This pin holds the upper end of a hydraulic cylinder in a grapple's head, while the cylinder swings through 65 degrees on it and pushes with 81 kN, or 100 kN when the tine is pried. Measured from the cylinder's middle plane, the eye's two 35 mm bushes, which close to 34.95 mm when pressed in, bear from 2 to 29.5 mm on each side; fixed 35 mm bosses start at 30.5 mm, sit in 12.7 mm ears centred at 68 mm, and end at 79 mm on one side and 106 mm on the other, where an 8.5 mm cross hole lies 90 mm out. It must go in by hand from the long side, in dust and with grease only; 600 a year.

Bending decides this pin. Taking the supports cautiously at the ears' middles, each half of the 100 kN acts on a lever of 68 − 16 = 52 mm, which gives 2.6 kN m. On the pin's 34.86 mm diameter that is about 630 MPa. A 30 mm pin would see about 1,000 MPa, above the 750 MPa or so that quenched and tempered 42CrMo4 yields at. So I use the full bore between the ends.

The pin is turned, induction-hardened against wear in the bushes, ground between centres, and blackened. It is 0.14 mm under the bosses' bore and 0.09 mm under that of the pressed-in bushes, which leaves room for grease.

The last 7 mm at each end are stepped down to 30 mm, with a cone behind. That end finds each bore with 5 mm to spare when the fitter pushes it through. At 204 mm long it shows beyond both bosses. The 8.5 mm cross hole lies 28 mm from one end, outside the bent length.

CAD program (OpenSCAD, mm):

```openscad
// Barrel pin, along z. The cross hole lies at z = 0, the near end above it, and the cylinder's middle plane at z = -90.2.

$fn = 96;

PIN_D = 30;
PIN_L = 204;
PIN_LOCK = 28;
BARREL_PIN_D = 35;  // the bore that the pin fills between its ends
PIN_END_L = 7;      // the length of each thin end
PIN_PLAY = 0.14;
PIN_CHAMFER = 2.5;
CENTRE_D = 7;
LOCK_HOLE = 8.5;
eps = 0.01;

far = PIN_LOCK - PIN_L;

// (radius, distance from the end): a chamfer, the thin end and a cone.
end = [
    for (p = [
        [PIN_D - 2 * PIN_CHAMFER, 0],
        [PIN_D, PIN_CHAMFER],
        [PIN_D, PIN_END_L],
        [BARREL_PIN_D, PIN_END_L + (BARREL_PIN_D - PIN_D) / 2]
    ]) [(p[0] - PIN_PLAY) / 2, p[1]]
];

module pin_body() {
    rotate_extrude()
        polygon([
            [0, far],
            for (p = end) [p[0], far + p[1]],
            for (i = [len(end) - 1 : -1 : 0]) [end[i][0], PIN_LOCK - end[i][1]],
            [0, PIN_LOCK]
        ]);
}

// 60 degree centre for grinding, its mouth at z = 0 and its tip below
module centre() {
    depth = CENTRE_D / 2 / tan(30);
    translate([0, 0, -depth])
        cylinder(h = depth + eps, r1 = 0, r2 = (depth + eps) * tan(30));
}

difference() {
    pin_body();
    translate([0, 0, PIN_LOCK]) centre();
    translate([0, 0, far]) mirror([0, 0, 1]) centre();
    rotate([90, 0, 0])
        cylinder(h = BARREL_PIN_D + 2, d = LOCK_HOLE, center = true);
}
```
